Design the intermediate gear of a toy robot's shoulder drive, 100,000 a year. It turns freely on a fixed 2 mm steel pin. Heights in mm from the gear case's inner face into the box.
- Driven by a PA6 pinion: 10 teeth, module 0.5, shift +0.3, teeth from 5.6 to 10, shaft 12.5 away, reduction 4:1.
- Drives a PA6 gear: 40 teeth, module 0.8, shift −0.3, teeth from 0.3 to 4.6, shaft 20 away, reduction 4:1.
- End stops on the pin at 0 and 9.15.
- From 4.6 inward, a cam on the output shaft comes within 10.9 of the pin's axis.
- A clutch limits the output gear to 0.33 N m, in either direction. This gear turns at about 73 rpm.
- Greased, in a closed box.

The two reductions make this a double gear: a wheel of 40 teeth, module 0.5, and a pinion of 10 teeth, module 0.8. Their shifts of −0.3 and +0.3 balance those of their partners, so the shaft distances hold.

The pinion decides the strength. At 0.33 N m the output gear pushes with 0.33 / 0.016 = 21 N. Over the 4.3 mm in mesh that is about 20 MPa at the tooth's root. The positive shift also thickens the feet of so small a pinion.

The wheel runs from 6 to 9 mm, clear of the output gear. Its tips reach 10.35 mm and pass the cam by 0.55 mm. The gear is 8.85 mm long in all, which leaves 0.3 mm of end play.

Acetal suits PA6 partners and a steel pin; the bore is 2.12 mm. Both sets of teeth draw the same way, so one mould half holds them and they stay true to each other.

CAD program (FreeCAD, mm):

```python
"""Shoulder idler, about its pin. z points out of the box and starts at the case's outer face, so the brief's height h lies at z = -2 - h."""

import math
import FreeCAD as App
import Part
from FreeCAD import Vector

Z = Vector(0, 0, 1)
WALL = 2.0
PIN_RUNS = 2.12
FINE = 0.5
COARSE = 0.8
PINION_TEETH = 10
WHEEL_TEETH = 40
SHIFT, BACKLASH = 0.3, 0.16  # in modules
SECOND_FACES = (-11, -8)


def sin(degrees):
    return math.sin(math.radians(degrees))


def cos(degrees):
    return math.cos(math.radians(degrees))


def polar(radius, degrees, z=0):
    return Vector(radius * cos(degrees), radius * sin(degrees), z)


def profile(*points):
    """A half section (radius, height) for revolving about z."""
    corners = [Vector(r, 0, z) for r, z in points]
    return Part.Face(Part.makePolygon(corners + corners[:1]))


def teeth(module, count, shift, z):
    """Involute teeth of 20 degrees at height z; one stands on x."""
    def involute(angle):
        return math.tan(angle) - angle

    pressure, pitch = math.radians(20), module * count / 2
    base, root, tip = pitch * math.cos(pressure), pitch - module * (1.25 - shift), pitch + module * (min(shift, 0.2) + 1)
    thick = module * (math.pi / 2 + 2 * shift * math.tan(pressure) - BACKLASH / 2)

    def flank(r, turn, hand):
        return polar(r, turn + hand * math.degrees(thick / 2 / pitch + involute(pressure) - involute(math.acos(base / max(r, base)))), z)

    foot, edges = max(root, base), []
    middle = (foot + tip) / 2
    for turn in (360 * k / count for k in range(count)):
        if foot > root:
            edges.append(Part.LineSegment(flank(root, turn, -1), flank(foot, turn, -1)).toShape())
        edges.append(Part.Arc(*(flank(r, turn, -1) for r in (foot, middle, tip))).toShape())
        edges.append(Part.LineSegment(flank(tip, turn, -1), flank(tip, turn, 1)).toShape())
        edges.append(Part.Arc(*(flank(r, turn, 1) for r in (tip, middle, foot))).toShape())
        if foot > root:
            edges.append(Part.LineSegment(flank(foot, turn, 1), flank(root, turn, 1)).toShape())
        edges.append(Part.LineSegment(flank(root, turn, 1), flank(root, turn + 360 / count, -1)).toShape())
    return Part.Face(Part.Wire(edges))


def make_wheel(module, faces, count=WHEEL_TEETH, shift=-SHIFT):
    return teeth(module, count, shift, faces[0]).extrude(Z * (faces[1] - faces[0]))


def make_pinion(module, faces):
    return make_wheel(module, faces, PINION_TEETH, SHIFT)


def make_bore(d, faces):
    """A gear's bore, with a lead-in at each end."""
    low, high, r = *faces, d / 2
    section = profile((0, low), (r + 0.2, low), (r, low + 0.3), (r, high - 0.3), (r + 0.2, high), (0, high))
    return section.revolve(Vector(0, 0, 0), Z, 360)


top = -WALL - 0.15
part = make_wheel(FINE, SECOND_FACES)
part = part.fuse(make_pinion(COARSE, (SECOND_FACES[1], top))).removeSplitter()
part = part.cut(make_bore(PIN_RUNS, (SECOND_FACES[0], top)))

result = part
Part.show(result)
```
